A plier stapler turns on a single pin, which also holds its frame, lever and magazine together. Starting from the outer face of the near frame cheek, the frame is 21.5 mm wide with cheeks 1.5 mm thick; the near hole is 4.3 mm and the far one 3.3 mm. Lever and magazine between them have 4.2 mm holes and must swing freely, and a spring coil with a 5.0 mm bore surrounds the middle. The hand presses with 150 N and the anvil takes 280 N, so the pin carries about 430 N, shared by the two cheeks. It is fitted through a stack of loose pieces, and nothing can be coated afterwards. The stapler may be 30 mm wide overall. The rate is 200,000 a year.

The danger here is closing the joint so tightly that it pinches the frame onto the lever. The shank is therefore 4 mm through the moving pieces and drops to a 3 mm tail by a short cone. The cone seats on the edge of the 3.3 mm hole, at the far cheek's inner face, so spreading the tail clamps that cheek alone.

Strength is ample: half of 430 N on the 3 mm tail is 215 / 7.1 = 30 MPa in shear. Soft C10C heading steel is enough, and it spreads without cracking. Cold heading forms the 7 mm domed head and the shank from wire, and nickel goes on before fitting.

The blank's tail is pointed to find the holes, and stands about 3.2 mm proud. That is the metal needed for a closed head 5.4 mm across and 1.4 mm high. Both heads together add 2.8 mm, for 24.3 mm overall.

The model, in FreeCAD:

```python
"""Rivet."""

import math
import FreeCAD as App
import Part
from FreeCAD import Vector

CHANNEL_W = 13.1
BODY_T = 1.5
LEVER_T = 1.5
MAG_T = 0.8
PLATED_PLAY = 0.3
PAINTED_PLAY = 0.5
MAG_W = CHANNEL_W + 2 * MAG_T
LEVER_W = MAG_W + PLATED_PLAY + 2 * LEVER_T
OPENING = LEVER_W + PAINTED_PLAY
BODY_W = OPENING + 2 * BODY_T
RIVET_D = 4
HEAD_D = 7
HEAD_H = 1.4
TAIL_D, POINT, SET_D, SET_H, COATED_PLAY = 3, 0.7, 5.4, 1.4, 0.3


def turn(wire):
    return Part.Face(wire).revolve(Vector(0, 0, 0), Vector(0, 0, 1), 360)


def dome(d, h, rim=0.3):
    """A rivet's head, on z = 0."""
    half = math.atan2(h - rim, d / 2)  # half the angle from the crown to the rim
    r = d / 2 / math.sin(2 * half)
    middle = Vector(r * math.sin(half), 0, h - r + r * math.cos(half))
    crown, edge = Vector(0, 0, h), Vector(d / 2, 0, rim)
    sides = Part.makePolygon([crown, Vector(0, 0, 0), Vector(d / 2, 0, 0), edge])
    return turn(Part.Wire([*sides.Edges, Part.Arc(edge, middle, crown).toShape()]))


def rivet_shank(spread):
    """A pointed tail and the cone behind it find the holes. The cone seats in the far cheek, so that spreading the tail pinches nothing."""
    r, tail, seat = RIVET_D / 2, TAIL_D / 2, BODY_T - BODY_W - COATED_PLAY / 2
    stock = -BODY_W - dome(SET_D, SET_H).Volume / (math.pi * tail**2) - POINT / 2
    end = [(0, -BODY_W), (tail, -BODY_W)] if spread else [(0, stock), (tail - POINT, stock), (tail, stock + POINT)]
    return [*end, (tail, seat), (r, seat + r - tail), (r, 0)]


spread = True

profile = [Vector(x, 0, z) for x, z in [(0, 0), *rivet_shank(spread), (0, 0)]]
rivet = turn(Part.makePolygon(profile)).fuse(dome(HEAD_D, HEAD_H))
if spread:
    set_head = dome(SET_D, SET_H)
    set_head.rotate(Vector(0, 0, 0), Vector(1, 0, 0), 180)
    set_head.translate(Vector(0, 0, -BODY_W))
    rivet = rivet.fuse(set_head)

result = rivet.removeSplitter()
Part.show(result)
```
